This part closes the front, top and rear of a granulator's belt guard, between a flat side sheet and the chamber's side plate 292 mm away. With the rotor's axis as datum (rearward, up), the side sheet's edge runs through (-452, -435), (-452, 266), (-372, 351), (325, 351), (1200, 33) and (1200, -435) mm; a cylinder bracket at -155 to -40 mm, two pipes at -18 to 5 mm and a hinge arm at 306 to 608 mm stand up to 55 mm out from the side plate and pass through the top, and the guard must still come off sideways; a plate fixed to the side plate, 1 mm under the top, shuts the gap round the pipes. Fitters try the belts' tension by hand at 560 mm, under a cover of 160 x 220 mm with screws 190 mm apart, and the guard, some 65 kg, is lifted by an eye at 318 mm; 40 a year.

The guard needs a closed edge that follows the side sheet, lets three fixed things through and still slides off. One strip of 3 mm S235, laser-cut and bent four times, does this without a seam between front, top and rear. Flat, it is about 2.9 m long. It is 291 mm wide, which leaves 1 mm to the side plate.

The three notches are open toward the side plate, so bracket, pipes and hinge arm slide out of them when the guard is pulled off. They are 56 mm deep, which clears the hinge arm's face by 2 mm, and leave 2 to 4 mm at their ends.

The hatch for the belts is 130 x 150 mm with 10 mm corners, and the cover laps it all round. The lifting eye carries 65 x 9.81 = 640 N. It stands beside the 20 degree bend, which stiffens the thin sheet there.

CAD program (CadQuery, mm):

```python
"""Guard band."""

import math
import cadquery as cq


def turned(point, angle, origin=(0, 0)):
    c, s = math.cos(math.radians(angle)), math.sin(math.radians(angle))
    return (origin[0] + point[0] * c - point[1] * s, origin[1] + point[0] * s + point[1] * c)


def about(datum, points):
    return [(p[0] - datum[0], p[1] - datum[1]) for p in points]


def grid(xs, ys):
    return [(x, y) for x in xs for y in ys]


CLEAR = {4: 4.5, 5: 5.5, 6: 6.6, 8: 9, 10: 11, 12: 13.5, 16: 17.5}  # ISO 273, medium
SIDES = (1, -1)  # above and below the sheet
AXIS = (0, 832)
HALF, SIDE_T = 400, 40
OUTER = HALF + SIDE_T
FRONT_Y = -452
TOP_Z = 1183
NOSE = [(-372, TOP_Z), (FRONT_Y, 1098)]
GUARD_X, GUARD_T, GUARD_LOW = -735, 3, 397
GUARD_KNEE_Y, GUARD_SLOPE = 325, 20
GUARD_REAR = 1200
GUARD_IN = -OUTER - 1


def guard_top(y):
    return TOP_Z - (y - GUARD_KNEE_Y) * math.tan(math.radians(GUARD_SLOPE))


def guard_path(low):
    return [(GUARD_REAR, low), (GUARD_REAR, guard_top(GUARD_REAR)), (GUARD_KNEE_Y, TOP_Z), *NOSE, (FRONT_Y, low)]


GUARD_NOTCHES, GUARD_NOTCH_X = [(-157, -37), (-22, 7), (304, 611)], -497  # round cylinder bracket, pipes and hinge arm
BELT_HATCH = (130, 150)
BELT_HATCH_AT = (-595, 560)
BELT_COVER_SCREWS = grid((0,), (-95, 95))


def oblong(xs, ys):
    return [(xs[0], ys[0]), (xs[1], ys[0]), (xs[1], ys[1]), (xs[0], ys[1])]


start = GUARD_X + GUARD_T
width = GUARD_IN - start

# the bent sheet: a full block less its core, which runs out through the open bottom
core = (
    cq.Workplane("XY")
    .polyline(about(AXIS, guard_path(GUARD_LOW - 2 * GUARD_T)))
    .close()
    .offset2D(-GUARD_T)
    .extrude(width)
    .edges("|Z")
    .edges("not <Y")
    .fillet(GUARD_T)
)
band = (
    cq.Workplane("XY")
    .polyline(about(AXIS, guard_path(GUARD_LOW)))
    .close()
    .extrude(width)
    .edges("|Z")
    .edges("not <Y")
    .fillet(2 * GUARD_T)
    .cut(core)
)

for span in GUARD_NOTCHES:  # their ends stand square to the sheet
    ends = [
        turned((0, way * 30), -GUARD_SLOPE * (y > GUARD_KNEE_Y), (y, min(TOP_Z, guard_top(y))))
        for y, way in oblong(span, SIDES)
    ]
    notch = (
        cq.Workplane("XY", origin=(0, 0, GUARD_NOTCH_X - start))
        .polyline(about(AXIS, ends))
        .close()
        .extrude(GUARD_IN - GUARD_NOTCH_X)
    )
    band = band.cut(notch)

# on the band's sloping top, over the middle of the belts' span
hatch_x, hatch_y = BELT_HATCH_AT
slope = math.radians(GUARD_SLOPE)
top = cq.Plane(
    origin=(hatch_y - AXIS[0], guard_top(hatch_y) - AXIS[1], hatch_x - start),
    xDir=(0, 0, 1),
    normal=(math.sin(slope), math.cos(slope), 0),
)
hatch = (
    cq.Workplane(top)
    .placeSketch(cq.Sketch().rect(*BELT_HATCH).vertices().fillet(10))
    .extrude(2 * GUARD_T, both=True)
)
screws = (
    cq.Workplane(top)
    .pushPoints(BELT_COVER_SCREWS)
    .circle(CLEAR[8] / 2)
    .extrude(2 * GUARD_T, both=True)
)

result = band.cut(hatch).cut(screws)
```
